Each end of a three-pole switch needs terminals that clamp one stranded copper wire, 14 to 3 AWG (up to about 6.6 mm across), at 60 A and 600 V, which makes 18,000 a year. The terminal lies on a flat copper-alloy foot under an M5 screw with a conical washer 11 mm across; from that screw's axis the wire arrives along the terminal's length, stripped for 12 mm, and at the load end two upright stops stand 12.4 mm apart on either side, between 3.5 and 8.3 mm out. An M8 screw, turned from the front to 5.65 N m, presses on the wire.

One wire, one clamp screw and one fixing screw make an L-shaped block. It is sawn from 6061-T6 bar, drilled, milled and tapped in one set-up. The alloy conducts well and holds a thread; tin plating keeps the joint with copper from corroding.

The width is 12 mm: the 11 mm washer rests fully on it, and it passes between the stops with 0.2 mm a side. The tang is 3 mm thick, 36 mm² in section, or 1.7 A/mm² at 60 A.

The wire's bore is 7 mm, enough for 3 AWG, and 12 mm long like the stripped end. The block starts 11 mm from the fixing screw, 5.5 mm clear of its washer.

The block is 18 mm high, which leaves 7.5 mm of M8 thread above the bore, six turns. At 5.65 N m the screw presses with about 5,650/(0.2 x 8) = 3,500 N. That bends the 3.5 mm floor between the walls to about (3,500 x 9.5/8)/(12 x 3.5²/6) = 170 MPa; the alloy yields at about 240.

CAD program (build123d, mm):

```python
"""Lug."""

from build123d import *

LUG_W, LUG_H, LUG_TANG, LUG_REACH = 12, 18, 3, 17
LUG_BORE, LUG_TAP = 7, 12  # takes 14 to 3 AWG
LUG_WIRE = LUG_TANG + LUG_BORE / 2 + 0.5  # height of the wire's axis
CUT = Mode.SUBTRACT


def outline(points, r=0):
    """A polygon with rounded corners, run counterclockwise."""
    points = [Vector(p) for p in points]
    if sum(a.cross(b).Z for a, b in zip(points, points[1:] + points[:1])) < 0:
        points.reverse()
    face = Face(Wire.make_polygon(points))
    return face.fillet_2d(r, face.vertices()) if r else face


def disc(at, d):
    return Face(Wire.make_circle(d / 2, Plane(Vector(at))))


def pad(face, z0, z1, draft=0, mode=Mode.ADD):
    """Extrudes a face from z0 to z1, narrowing by the draft."""
    face = face.moved(Pos(0, 0, z0))
    return extrude(face if z1 > z0 else -face, abs(z1 - z0), taper=draft, mode=mode)


def holes(places, d, z0=-10, z1=10):
    for place in places:
        pad(disc(place, d), z0, z1, mode=CUT)


def across(face, x, width, mode=CUT):
    """Extrudes a (y, z) face along x, about x."""
    extrude(Plane.YZ.offset(x) * face, width / 2, both=True, mode=mode)


def lug_section():
    near, far = LUG_REACH - LUG_W / 2, LUG_REACH + LUG_W / 2
    return [(-6, 0), (far, 0), (far, LUG_H), (near, LUG_H), (near, LUG_TANG), (-6, LUG_TANG)]


def wire_screw_hole(y):
    holes([(0, y)], 8, LUG_H - LUG_TAP, LUG_H)
    holes([(0, y)], 6.8, LUG_H - LUG_TAP - 2, LUG_H)


with BuildPart() as p:
    across(outline(lug_section()), 0, LUG_W, Mode.ADD)
    with Locations((0, LUG_REACH, LUG_WIRE)):
        Cylinder(LUG_BORE / 2, LUG_W, rotation=(90, 0, 0), mode=CUT)
    wire_screw_hole(LUG_REACH)
    holes([(0, 0)], 5.5)

result = p.part
```
